Two antennas leave a quadcopter at the tail and must survive knocks. Their mount sits between the two tail posts. Datum: midway between the posts, on the floor's top face.

- Posts: 9 mm diameter, 50 mm apart, 62 mm tall, open at the top until the deck goes on.
- Video jack: face centre 26 mm aft and 27.8 mm up, pointing up and back at 45 degrees. Its antenna is 182 mm long and weighs 12 g.
- Radio jack: 32 mm left, 12 mm aft, face 41.8 mm up, pointing straight down.
- Both jacks: hexagon 8 mm across flats and 4 mm thick, barrel 6.35 mm, 10.5 mm long. Washer and nut take 2.1 mm, and the antenna needs 5 mm of thread.
- Tightening torque 0.6 N m; no spanner reaches the hexagons.
- The battery plug hangs down to 52.7 mm.
- 2,000 a year.

The mount should give way in a knock and spring back, so it is moulded in TPU, in a hard grade of Shore 64 D that can still hold a jack against turning.

Two sleeves, 12 mm high, are bored 8.7 mm for the 9 mm posts. They grip by stretching and need no screws. A bridge 6 mm wide and 11 mm deep joins them. Its top lies 48.8 mm above the floor, clear of the plug.

A 16 mm wide tongue slopes down at 45 degrees to the video jack, and a round ear carries the radio jack. Each jack's hexagon sits in a pocket 7.9 mm across flats, which replaces the spanner. I estimate 20 MPa on its flats at 0.6 N m, still to be tested. The wall under each nut is 3 mm, so 10.5 - 3 - 2.1 = 5.4 mm of thread stays free. The tongue is cored to avoid a thick lump, and the upright outer walls have 1 degree of draft, except the tongue's two sides, which have none. They need the same 1 degree before the mould is cut.

The part in FreeCAD (millimetres):

```python
"""Tail mount. Its origin is on its top face, between the tail posts; +x is left and +y aft.

The places below are the craft's: y from its centre, 191 mm ahead of the posts, and heights from the ground, 5.2 mm under the floor's top face.
"""

import math
import FreeCAD as App
import Part
from FreeCAD import Vector

TAIL_POST = (25, 191)
LONG_POST_D = 9
MOUNT_TOP, SLEEVE_H, SLEEVE_D, SLEEVE_GRIP, MOUNT_T = 54, 12, 13, 0.3, 3
SMA_AT, ANTENNA_LEAN, TONGUE_W, TONGUE_TIP = (217, 33), 45, 16, 2
BRIDGE_W, BRIDGE_H, TONGUE_CORE = 6, 11, (8.4, 14, 12)  # the tongue's coring: width, length, distance from the jack
HEX_H, HEX_GRIP, EAR_D = 4, 0.1, 15
SMA_HOLE = 6.6
SMA_AF = 8
EAR_AT = (32, 203)
DRAFT = math.tan(math.radians(1))
DOWN = Vector(0, 0, -1)


def both(point):
    return [(s * point[0], point[1]) for s in (1, -1)]


def rib(start, end, width, height):
    """A drafted rib under the top face, from start to end."""
    start, end = Vector(*start, 0), Vector(*end, 0)
    side = Vector(0, 0, 1).cross(end - start)
    side.normalize()
    top, low, drop = side * (width / 2), side * (width / 2 - height * DRAFT), DOWN * height
    points = [start + top, start + low + drop, start - low + drop, start - top]
    return Part.Face(Part.makePolygon(points + points[:1])).extrude(end - start)


def boss(at, diameter, height):
    """A drafted round boss under the top face."""
    return Part.makeCone(diameter / 2, diameter / 2 - height * DRAFT, height, Vector(*at, 0), DOWN)


SMA_PLACE = App.Placement(Vector(0, *SMA_AT), App.Rotation(Vector(1, 0, 0), -ANTENNA_LEAN))
MOUNT_PLACE = App.Placement(Vector(0, TAIL_POST[1], MOUNT_TOP), App.Rotation())
MOUNT_TONGUE = MOUNT_PLACE.inverse() * SMA_PLACE


def jack_pocket(turn=0):
    radius = (SMA_AF - HEX_GRIP) / 2 / math.cos(math.radians(30))
    angles = [math.radians(turn + 60 * i) for i in range(6)]
    points = [Vector(radius * math.cos(a), radius * math.sin(a), 0) for a in angles]
    return Part.Face(Part.makePolygon(points + points[:1]))


tongue_l = (MOUNT_TOP - SMA_AT[1]) / math.sin(math.radians(ANTENNA_LEAN))
sleeves, ear = both((TAIL_POST[0], 0)), (EAR_AT[0], EAR_AT[1] - TAIL_POST[1])
under = MOUNT_TONGUE * App.Placement(Vector(0, 0, -MOUNT_T), App.Rotation())
core_w, core_l, core_from = TONGUE_CORE

# the tongue
depth = MOUNT_T + HEX_H
mount = Part.makeBox(TONGUE_W, 2 * tongue_l, depth, Vector(-TONGUE_W / 2, TONGUE_TIP - 2 * tongue_l, -depth))
mount = mount.fuse(Part.makeCylinder(TONGUE_W / 2, depth, Vector(0, TONGUE_TIP, -depth))).removeSplitter()
mount = mount.cut(Part.makeCylinder(SMA_HOLE / 2, depth + 2, Vector(0, 0, -depth - 1)))
mount = mount.transformed(MOUNT_TONGUE.toMatrix())

for along in (under.Rotation.multVec(DOWN), Vector(0, 0.03, -1)):  # the pocket's far end slopes, so that it draws from the mould
    pocket = jack_pocket(30).transformed(under.toMatrix())
    mount = mount.cut(pocket.extrude(along * (2 * HEX_H)))

sections = []
for drop, more in ((0, 0), (2 * HEX_H, 0.4)):
    x, y = (core_w + more) / 2, (core_l + more) / 2
    middle = -core_from - core_l / 2
    points = [Vector(-x, middle - y, 0), Vector(x, middle - y, 0), Vector(x, middle + y, 0), Vector(-x, middle + y, 0)]
    place = App.Placement(Vector(0, 0, -drop), App.Rotation()) * under
    sections.append(Part.makePolygon([place.multVec(p) for p in points + points[:1]]))
mount = mount.cut(Part.makeLoft(sections, True, True))

# only what is below the top face and aft of the posts stays
mount = mount.common(Part.makeBox(200, 200, 200, Vector(-100, 0, -200)))

# the bridge, the sleeves and the ear
mount = mount.multiFuse(
    [rib((-TAIL_POST[0], 0.5), (TAIL_POST[0], 0.5), BRIDGE_W, BRIDGE_H)]
    + [boss(at, SLEEVE_D, SLEEVE_H) for at in sleeves]
    + [rib(sleeves[0], ear, SLEEVE_D - 4, MOUNT_T + 2), boss(ear, EAR_D, MOUNT_T + HEX_H)]
).removeSplitter()

mount = mount.cut(jack_pocket().translated(Vector(*ear, 0)).extrude(DOWN * HEX_H))
mount = mount.cut(Part.makeCylinder(SMA_HOLE / 2, SLEEVE_H, Vector(*ear, 0), DOWN))
for at in sleeves:
    mount = mount.cut(Part.makeCylinder((LONG_POST_D - SLEEVE_GRIP) / 2, SLEEVE_H, Vector(*at, 0), DOWN))

result = mount.removeSplitter()
Part.show(result)
```
